Between a planet gear and the steel carrier plate that bears its 6 mm pin, something has to take the rubbing at up to 1,600 rpm in grease. The gear is 8 mm wide, with a 9 mm bore whose edge opens to 9.6 mm, a tooth root circle of 12.25 mm and a needle cage inside; it shares 8.6 mm between the plate and a wall behind it, and should keep about 0.3 mm of total play. A sun gear 10 mm across turns 11.25 mm from the pin's axis. A year's reducers take 30,000.

With 8.6 mm of room, an 8 mm gear and 0.3 mm of play, 0.3 mm is left for the washer. That is a strip thickness, so I blank it from hardened spring steel and tumble off the burrs. It comes hard enough to rub against a hardened gear.

The outside is 11.5 mm. It covers the gear's bore and its chamfer, so the needle cage cannot work out, yet it stays inside the tooth roots. On the sun's side it ends 5.5 mm from the sun's axis, 0.5 mm clear of the tooth tips.

The bore is 6.1 mm, so the washer drops over the pin by hand and cannot drift into the sun. It needs no other fixing, as the gear shuts it in.

CAD program (CadQuery, mm):

```python
"""Planet washer."""

import cadquery as cq

PIN_D = 6.0
WASHER_D = 11.5
WASHER_BORE = PIN_D + 0.1
WASHER_T = 0.3

result = (
    cq.Workplane("XY")
    .circle(WASHER_D / 2)
    .circle(WASHER_BORE / 2)
    .extrude(WASHER_T)
)
```
